- Bell crank that carries one rear corner of a mower's cutting deck and turns 33 degrees to lower it.
- Datum: the pivot axis, with the deck raised. The pivot is a tube of 28 mm outside diameter, fixed in the lever.
- Deck hanger: a 14 mm bush, 183 mm behind and 59 mm below. The lever turns on it.
- Tie rod: an M8 bolt, 18 mm ahead and 59 mm above.
- Design load in its plane: the deck jams along its rear edge, and the tie rod on each side pulls with 1,500 N.
- Across a 45 degree bank the deck pushes each lever sideways with 69 N at the hanger. The deck has 5 mm of room beside it.
- 1,600 a year, powder-coated, in wet grass.

All three axes are parallel, so a flat laser-cut plate will do, with two tapering arms from a round of 20 mm radius at the pivot.

In its plane the jam gives 1,500 × 59 = 89 N·m at the pivot. At the pivot round's edge 79 N·m are left on a section 39 mm deep and 6 mm thick: 52 MPa, well under S235's yield.

The thickness comes from the side load. On an arm 192 mm long and 36 mm wide on average, 69 N bend a 6 mm plate by 1.2 mm at most. A 3 mm plate would bend eight times as far, 9.6 mm, and use up the deck's room.

The holes are 28.4 mm for the tube and 14.4 mm for the bush, with 0.4 mm for the cut and the powder. The bolt's hole is 8.4 mm.

CAD program (CadQuery, mm):

```python
"""Rear lever."""

from math import acos, atan2, cos, hypot, pi, sin
import cadquery as cq

CUT_PLAY = 0.4
CRANK, ARM = (18, 59), (-183, -59)  # forward and up from the pivot: to the tie rod's bolt, and to the hanger
LEVER_T = 6
LEVER_HUB_D = 28
HANGER_BUSH_D = 14


def hull(wheels):
    """The plate inside a band round two wheels (x, y, radius)."""
    (x0, y0, r0), (x1, y1, r1) = wheels
    along = atan2(y1 - y0, x1 - x0)
    lean = acos((r0 - r1) / hypot(x1 - x0, y1 - y0))

    def rim(wheel, angle):
        x, y, r = wheel
        return (x + r * cos(angle), y + r * sin(angle))

    first, last = wheels
    return (
        cq.Workplane("XY")
        .moveTo(*rim(first, along + lean))
        .lineTo(*rim(last, along + lean))
        .threePointArc(rim(last, along), rim(last, along - lean))
        .lineTo(*rim(first, along - lean))
        .threePointArc(rim(first, along + pi), rim(first, along + lean))
        .close()
        .extrude(LEVER_T / 2, both=True)
    )


upright = (*CRANK, 14)

result = (
    hull([(0, 0, 20), (*ARM, 16)])
    .union(hull([(0, 0, 20), upright]))
    .faces(">Z")
    .workplane(origin=(0, 0, 0))
    .pushPoints([(0, 0)])
    .hole(LEVER_HUB_D + CUT_PLAY)
    .pushPoints([ARM])
    .hole(HANGER_BUSH_D + CUT_PLAY)
    .pushPoints([CRANK])
    .hole(2 * 4.2)
)
```
